A steering stem of 13.98 mm stainless steel turns in a stainless neck, 48.35 mm long between its end faces, with an 18 mm reamed bore. Design one bearing that serves at both ends of the neck, 50 a year. A propeller pod pushes sideways on the stem with up to 70 N, 324 mm below the neck's lower face. Above the neck a gear hub of 22 mm carries the stem's hanging weight, about 25 N, 2 mm off the upper face; below it the stem has an 18 mm shoulder, 2.2 mm off the lower face. An O-ring of 2.5 mm cord must find room between the two bearings. The stem swings 45° each way, slowly, in splash, and gets no grease.

With no grease and pond water about, acetal is the plain choice: it runs dry on stainless steel and doesn't rust. The bush is turned from rod, with seat and bore cut in one chucking so that they are concentric.

Each bush is 22.5 mm long. Two of them leave 3.35 mm in the middle of the neck, which is the O-ring's groove and saves cutting one. The length also spreads the load: 70 N so far below puts about 980 N on the lower bush, or 980 / (14 × 22.5) = 3.1 MPa on average.

The seat is 18.08 mm, a light press in the 18 mm bore. The stem hole is 14.2 mm; even if the press closes it by the full 0.08 mm, some 0.14 mm of play is left.

A flange, 22 mm across and 2 mm thick, carries the gear hub at the top. At the bottom it faces the shoulder, with 0.2 mm of end play.

The model, in build123d:

```python
"""Stem bush."""

from build123d import *

LEAD_IN = 0.5
BUSH_D = 18
BUSH_L = 22.5
BUSH_FLANGE = (22, 2)
STEM_D = 14


def polygon(plane, *points):
    with BuildSketch(plane) as outline:
        with BuildLine():
            Polyline(*points, close=True)
        make_face()
    return outline.sketch


def turned(*points):
    """Half the section of a round piece, from (diameter, z); a third number is a chamfer at that corner."""
    spots, out = [Vector(p[0] / 2, p[1]) for p in points], []
    for k, p in enumerate(points):
        near = (spots[k - 1], spots[(k + 1) % len(spots)])
        out += [spots[k] + (n - spots[k]).normalized() * p[2] for n in near] if len(p) > 2 else [spots[k]]
    return polygon(Plane.XZ, *out)


c, bore, seat = LEAD_IN, STEM_D + 0.2, BUSH_D + 0.08
with BuildPart() as bush:
    revolve(turned((bore, -BUSH_L, 0.3), (seat, -BUSH_L, c), (seat, 0), (BUSH_FLANGE[0], 0), (BUSH_FLANGE[0], BUSH_FLANGE[1], 0.3), (bore, BUSH_FLANGE[1], 0.3)), Axis.Z)

result = bush.part
```
